A robot's battery is changed between matches, and its cable plug must be easy to reach. This piece holds the fixed half of the connector upright beside the battery.

Heights are over the robot's floor plate, in mm; depth is from the connector's flat back.

- Connector: 36.5 wide, 16 thick, its back reaching from 63.5 to 111.5 high. Two M3 threads in the back, 19.1 apart, 82 high.
- The loose half plugs in from above and reaches 144.5 high. Pulling it off takes up to 100 N upward.
- Heavy cable leaves the fixed half downward, in front.
- Floor plate: two 5.2 holes, 25.4 apart, 26 behind the connector's back.
- Free width: 30.8 to each side of the middle.
- One needed a year.

The job is to join a vertical face to a floor, which one bend does. I use 3 mm 5052-H32, laser-cut and bent to a 3 mm inner radius; this alloy bends without cracking where 6061-T6 might.

The upright is 106 mm high. It backs the connector almost to the top, yet leaves the loose half free for a hand. The foot is 36 mm long and runs backward, away from the cable. Both are 56 mm wide, which leaves 2.8 mm on each side.

The pull acts 8 mm in front of the connector's back, and the rivets sit 26 mm behind it: 100 N × 34 mm = 3.4 N m. Across the rivet holes 45.6 mm of sheet remain, so the stress is 3,400 / 68 = 50 MPa, about a quarter of yield.

Two 3.4 mm holes take the connector's screws, and two of 5.2 mm the rivets.

The model, in OpenSCAD:

```openscad
// Plug stand.

$fn = 96;
eps = 0.01;

PITCH = 12.7;
SHEET = 3;
HOLE = 5.2;
HOLE_M3 = 3.4;
CONNECTOR_RISE = 104;
CONNECTOR_SCREWS = [[-9.55, -22], [9.55, -22]];
STAND_W = 56;
STAND_H = 106;
STAND_FOOT = 36;
STAND_RIVET = 26;
PLUG_STAND_HOLES = [for (p = CONNECTOR_SCREWS) [p[0], CONNECTOR_RISE + p[1]]];

function arc(centre, r, from, to, steps = $fn / 4) =
    [for (i = [0 : steps])
        let (a = from + (to - from) * i / steps)
        centre + r * [cos(a), sin(a)]];

module profile() {
    bend = [-2 * SHEET, 2 * SHEET];
    polygon(concat(
        [[-STAND_FOOT, 0]],
        arc(bend, 2 * SHEET, -90, 0),
        [[0, STAND_H], [-SHEET, STAND_H]],
        arc(bend, SHEET, 0, -90),
        [[-STAND_FOOT, SHEET]]
    ));
}

// Bent bracket: y = 0 is the connector's back, and z = 0 the top of the floor plate.
// It rises along z just behind y = 0, and its foot runs backward, toward -y.
module stand(d, holes) {
    difference() {
        rotate([90, 0, 90])
            linear_extrude(height = STAND_W, center = true)
                profile();

        for (x = [-PITCH, PITCH])
            translate([x, -STAND_RIVET, -eps])
                cylinder(d = HOLE, h = SHEET + 2 * eps);

        for (p = holes)
            translate([p[0], eps, p[1]])
                rotate([90, 0, 0])
                    cylinder(d = d, h = SHEET + 2 * eps);
    }
}

stand(HOLE_M3, PLUG_STAND_HOLES);
```
